Two of these, one each side of a screw's input shaft, carry a NEMA 23 motor in front of a slide's drive block; 600 a year. From the screw axis, the block offers M4 threads 23.57 mm to the side at heights of ±4.5, and 3 mm pins standing out 5 mm at ±10.5. The motor takes M5 screws on a 47.14 square and has a 38.1 pilot; it weighs up to 1 kg, with its centre 35 mm beyond its face, and turns with 1 N m. The input shaft ends 26 mm from the block and the motor's shaft is up to 24 long; they must not touch. A coupling 25 mm across turns between the arms and must stay within reach. Load plates pass 29.5 mm above the axis, and the frame lies 32.5 below.

The shafts need 26 + 24 = 50 mm, so the arm is 51 long and leaves 1 mm between them. It starts 15 mm from the axis, which clears the coupling by 2.5, and is 12.7 thick and 56 high, inside both height limits.

I mill it from 6061-T6. The outline and window are cut from the side, the motor's holes and 38.2 pilot relief from the tip. The shape is symmetrical about the axis, so one pattern turned over serves both sides.

The window, 23 x 45, takes an M4 x 16 screw with its head, 20 mm in all, from the side. Holes through the tip let a key reach it. The 18 mm tip holds M5 threads 11 deep. Motor torque puts 1 / 0.047 = 21 N on each arm, and weight adds 5. The window's 5.5 mm bars see about 3 MPa.

CAD program (FreeCAD, mm):

```python
"""Motor arm. The origin lies on the screw's axis; the second arm is the first, turned over about that axis."""

import FreeCAD as App
import Part
from FreeCAD import Vector

M2, M2_5, M3, M4, M5 = 2, 2.5, 3, 4, 5
PITCH = {M2: 0.4, M2_5: 0.45, M3: 0.5, M4: 0.7, M5: 0.8, 8: 1, 20: 1}
CLEARANCE = {M2: 2.2, M2_5: 2.9, M3: 3.4, M4: 4.5}
MOUTH = 0.3  # lead-in of the tapped holes and the dowel holes
POINT = 0.18  # height of a 140 degree drill point, over its diameter
DOWEL_D = 3
DOWEL_DEPTH = 5.5
REAM_STOCK = 0.2
DOWEL_FREE = DOWEL_D + 0.02
ARM_L, ARM_T, ARM_H, ARM_GAP, ARM_ROOT_H, ARM_POST = 51, 12.7, 56, 30, 28, 10
WINDOW_L, WINDOW_H, WINDOW_R = 23, 45, 3.5
NEMA_SQUARE, NEMA_PILOT, NEMA_THREAD = 47.14, 38.2, 11
ARM_SCREW_Z = 4.5
ARM_DOWEL_Z = 10.5
ARM_Y = NEMA_SQUARE / 2


def turned(profile):
    """The solid that a profile of (radius, z) gives about Z."""
    points = [Vector(r, 0, z) for r, z in profile]
    section = Part.Face(Part.makePolygon(points + points[:1]))
    return section.revolve(Vector(0, 0, 0), Vector(0, 0, 1), 360)


def finished_hole(d, depth, drill, drill_depth, mouth):
    """A hole into -Z, finished to d as far as depth, with its lead-in and the drill's point below."""
    return turned([(0, 0), (d / 2 + mouth, 0), (d / 2, -mouth), (d / 2, -depth), (drill / 2, -depth),
                   (drill / 2, -drill_depth), (0, -drill_depth - POINT * drill)])


def tapped_hole(d, depth, mouth=MOUTH):
    return finished_hole(d, depth, d - PITCH[d], depth + 3 * PITCH[d], mouth)


def dowel_hole(d):
    return finished_hole(d, DOWEL_DEPTH, DOWEL_D - REAM_STOCK, DOWEL_DEPTH + 1, MOUTH)


def holes(part, tool, points, normal):
    """Takes the tool out of the part at each point of a face that looks along normal."""
    turn = App.Rotation(Vector(0, 0, 1), Vector(*normal))
    for point in points:
        part = part.cut(tool.transformed(App.Placement(Vector(*point), turn).toMatrix()))
    return part


def arm_outline():
    """Corners (x, z) of an arm, from the middle of its root."""
    half = [(0, ARM_ROOT_H / 2), (-ARM_POST, ARM_H / 2), (-ARM_L, ARM_H / 2)]
    return half + [(x, -z) for x, z in reversed(half)]


corners = [Vector(x, ARM_GAP / 2, z) for x, z in arm_outline()]
part = Part.Face(Part.makePolygon(corners + corners[:1])).extrude(Vector(0, ARM_T, 0))

window = Part.makeBox(WINDOW_L, ARM_T, WINDOW_H, Vector(-ARM_POST - WINDOW_L, ARM_GAP / 2, -WINDOW_H / 2))
window = window.makeFillet(WINDOW_R, [e for e in window.Edges if e.BoundBox.YLength > ARM_T / 2])
part = part.cut(window)

part = part.cut(Part.makeCylinder(NEMA_PILOT / 2, ARM_L, Vector(-ARM_L, 0, 0), Vector(1, 0, 0)))
part = holes(part, tapped_hole(M5, NEMA_THREAD), [(-ARM_L, ARM_Y, j * NEMA_SQUARE / 2) for j in (1, -1)], (-1, 0, 0))
for j in (1, -1):
    part = part.cut(Part.makeCylinder(CLEARANCE[M4] / 2, ARM_L, Vector(-ARM_L, ARM_Y, j * ARM_SCREW_Z), Vector(1, 0, 0)))
part = holes(part, dowel_hole(DOWEL_FREE), [(0, ARM_Y, j * ARM_DOWEL_Z) for j in (1, -1)], (1, 0, 0))

result = part
Part.show(result)
```
